- Keeps two thin sensor leads from chafing where they pass through a cast aluminium wall inside a motor, and holds them still.
- Datum: the wall's front face. The wall is 4.5 mm thick. Its round hole tapers from 5.1 mm at the front to 4.7 mm at the rear, 2.5° a side.
- Leads: two, 1.0 mm in diameter, side by side at 1.25 mm pitch, straight through.
- It is pushed in by hand from the front and must stay put under vibration and light pulls on the leads from either side.
- Nothing may stand forward of the front face. Behind the wall, 2 mm is free.
- The wall reaches 125 °C.
- 5,000 a year.

Silicone stands 125 °C and is soft enough to close on the leads, so the grommet is moulded in it as one plug.

Its body has the hole's own 2.5° taper but is about 0.5 mm larger all along, 5.5 mm at the front and 5.2 mm at the rear. The squeeze is therefore even over the body's full 3.5 mm, and it presses the plug onto the leads. The taper also stops it from being pulled through to the rear.

Squeezed silicone keeps its volume, though. A body as long as the wall is thick would have 94 mm³, and the hole, with the leads in it, has room for 78 mm³. The other 16 mm³ would swell out at the ends, and could stand about 0.7 mm forward of the front face, where nothing may. The body therefore starts 1 mm behind the front face: its 72 mm³ find room in the hole.

Against a pull forwards, a barb behind the wall stands 0.2 mm a side beyond the body's small end. The nose then narrows over 1.2 mm to 4.5 mm, less than the hole's small end, so it finds its way through by hand.

One slot, 1.0 mm wide and 2.25 mm long, takes both leads. Two separate holes at this pitch would leave a web of only 0.25 mm.

The part in build123d (millimetres):

```python
"""Lead grommet. A soft plug that the wall squeezes onto the sensor's leads; its taper holds it one way and its barb the other.
z runs to the rear; the wall's front face is at z = 125 (CARRIER_FLOOR) and its rear face at z = 129.5 (CARRIER_END)."""

from math import radians, tan
from build123d import *

DRAFT = 1
CORE_DRAFT = 2.5
CARRIER_END = 129.5
MOTOR_END = 168.5
CARRIER_FLOOR = 125
GROMMET_HOLE_D = 5.2
GROMMET_SQUEEZE = 0.4
GROMMET_BARB = 0.2
GROMMET_NOSE = 1.2
GROMMET_SUNK = 1  # the squeezed body swells into this room, not out of the wall
DATA_LEAD_D = 1
PLUG_PITCH = 1.25


def drafted(outline, z0, z1, angle=DRAFT, end_r=0):
    """A prism that has the outline at z0 and narrows toward z1, where its edge may be rounded."""
    with BuildPart() as prism:
        with BuildSketch(Plane.XY.offset(z0)):
            add(outline)
        extrude(amount=z1 - z0, dir=(0, 0, 1))
        walls = prism.faces().filter_by(Plane.XY, reverse=True)
        draft(walls, Plane((0, 0, z0), z_dir=(0, 0, z1 - z0)), angle)
        if end_r:
            fillet(prism.faces().sort_by(Axis.Z)[-1 if z1 > z0 else 0].edges(), end_r)
    return prism.part


with BuildSketch() as outline:
    Circle((GROMMET_HOLE_D + GROMMET_SQUEEZE) / 2)
with BuildPart() as grommet:
    add(drafted(outline.sketch, CARRIER_FLOOR, CARRIER_END, CORE_DRAFT))
    split(bisect_by=Plane.XY.offset(CARRIER_FLOOR + GROMMET_SUNK))
    with BuildSketch(Plane.XY.offset(CARRIER_END)):
        add(outline.sketch)
        offset(amount=GROMMET_BARB - (CARRIER_END - CARRIER_FLOOR) * tan(radians(CORE_DRAFT)))
    extrude(amount=GROMMET_NOSE, taper=25)
    with BuildSketch():
        SlotCenterToCenter(PLUG_PITCH, DATA_LEAD_D, rotation=90)
    extrude(amount=MOTOR_END, mode=Mode.SUBTRACT)

result = grommet.part
```
